The long member of a switch blade joins a pivot casting to a top casting and carries 300 A at no more than 3.5 A/mm². Measured from its lower end, it seats in 22.15 mm bores over the first 26 mm and from 354 to 378 mm, where the upper bore ends, and 5 mm pins cross both joints at 11 and 365 mm; the joints are soldered. A stick's pull of 250 N bends it in the plane of the swing with up to 15 N m near the top, in the open air, and 30,000 are wanted a year.

Copper tube of 22 mm outside diameter slips into the bores with 0.15 mm for solder. A 2.5 mm wall gives 153 mm², or 2 A/mm². The 15 N m causes about 22 MPa, which even soft copper stands. A solid rod with the same copper would be 14 mm thick and see 56 MPa.

A press flattens the tube to 30 × 8 mm over 108 mm, with 20 mm transitions that spare the wall a sharp crease. Their slopes draw the ends in by 1 to 2 mm in all, so only then is the tube sawn to 378 mm and cross-drilled in the same jig, and the pin holes keep their distance from the ends and from each other. The wide way lies in the plane of the swing, so the flat is no weaker there, though it is weaker sideways. Two 12 mm holes pierce the flat, 66 mm apart; beside them about 95 mm² remains, or 3.2 A/mm².

The part in CadQuery (millimetres):

```python
"""Blade tube."""

import cadquery as cq

PIVOT_Z = -246
TUBE_D, TUBE_L, TUBE_Z = 22, 378, -226
TUBE_WALL = 2.5
FLAT_W, FLAT_T, FLAT_L, FLAT_MID, FLAT_TAPER, PANEL_W = 30, 8, 108, 272, 20, 21
FLAT_HOLE, FLAT_HOLE_PITCH = 12, 66
PIN_D = 5
FERRULE_SEAT = 24
FERRULE_PIN = 11
FERRULE_Z = TUBE_Z + TUBE_L - FERRULE_SEAT
TRUNNION_PIN = 31
TUBE_PINS = [PIVOT_Z + TRUNNION_PIN - TUBE_Z, FERRULE_Z + FERRULE_PIN - TUBE_Z]
TUBE_HOLES = [(z, PIN_D) for z in TUBE_PINS] + [(FLAT_MID + s * FLAT_HOLE_PITCH / 2, FLAT_HOLE) for s in (-1, 1)]
SEAM_ANGLE = 210  # where the round sections start, from +x


def oval(z, width, thickness):
    """The outline of a round or flattened section at height z."""
    r = thickness / 2
    if width > thickness:
        x = width / 2 - r
        edges = []
        for s in (1, -1):
            edges.append(cq.Edge.makeThreePointArc(
                cq.Vector(s * x, -s * r), cq.Vector(s * width / 2, 0), cq.Vector(s * x, s * r)))
            edges.append(cq.Edge.makeLine(cq.Vector(s * x, s * r), cq.Vector(-s * x, s * r)))
        wire = cq.Wire.combine(edges)[0]
    else:
        wire = cq.Wire.assembleEdges([cq.Edge.makeCircle(r)])
        wire = wire.rotate(cq.Vector(0, 0, 0), cq.Vector(0, 0, 1), SEAM_ANGLE)
    return wire.moved(cq.Location(cq.Vector(0, 0, z)))


def transition(shut, full, flat, d):
    """The loft from the flattened section to the round one."""
    return cq.Solid.makeLoft([oval(shut, *flat), oval(full, d, d)])


def straight(z, width, thickness, length):
    """A straight length of the section, from z along the tube."""
    face = cq.Face.makeFromWires(oval(z, width, thickness), [])
    return cq.Solid.extrudeLinear(face, cq.Vector(0, 0, length))


bore = TUBE_D - 2 * TUBE_WALL
part = cq.Workplane(obj=straight(FLAT_MID - FLAT_L / 2, FLAT_W, FLAT_T, FLAT_L))
for way, end in ((-1, 0), (1, TUBE_L)):
    shut = FLAT_MID + way * FLAT_L / 2
    full = shut + way * FLAT_TAPER
    part = (
        part
        .union(transition(shut, full, (FLAT_W, FLAT_T), TUBE_D))
        .union(straight(full, TUBE_D, TUBE_D, end - full))
        .cut(transition(shut, full, (FLAT_W - 2 * TUBE_WALL, FLAT_T - 2 * TUBE_WALL), bore))
        .cut(straight(full, bore, bore, end - full))
    )

# The middle is pressed shut, and the two folds stay round
bead = FLAT_T / 2 - TUBE_WALL
panel = (
    cq.Workplane("XZ", origin=(0, FLAT_T / 2, FLAT_MID))
    .placeSketch(cq.Sketch().rect(PANEL_W, FLAT_L - 3).vertices().fillet(5))
    .extrude(bead, taper=45)
)
part = part.cut(panel).cut(panel.mirror("XZ"))
folds = (
    cq.Workplane("XY", origin=(0, 0, FLAT_MID))
    .pushPoints([(s * (FLAT_W - FLAT_T) / 2, 0) for s in (-1, 1)])
    .circle(bead - 0.1)
    .extrude(FLAT_L / 2 + 1, both=True)
)
part = part.cut(folds)
for z, d in TUBE_HOLES:
    part = part.cut(cq.Workplane("XZ", origin=(0, 0, z)).circle(d / 2).extrude(TUBE_D, both=True))

result = part
```
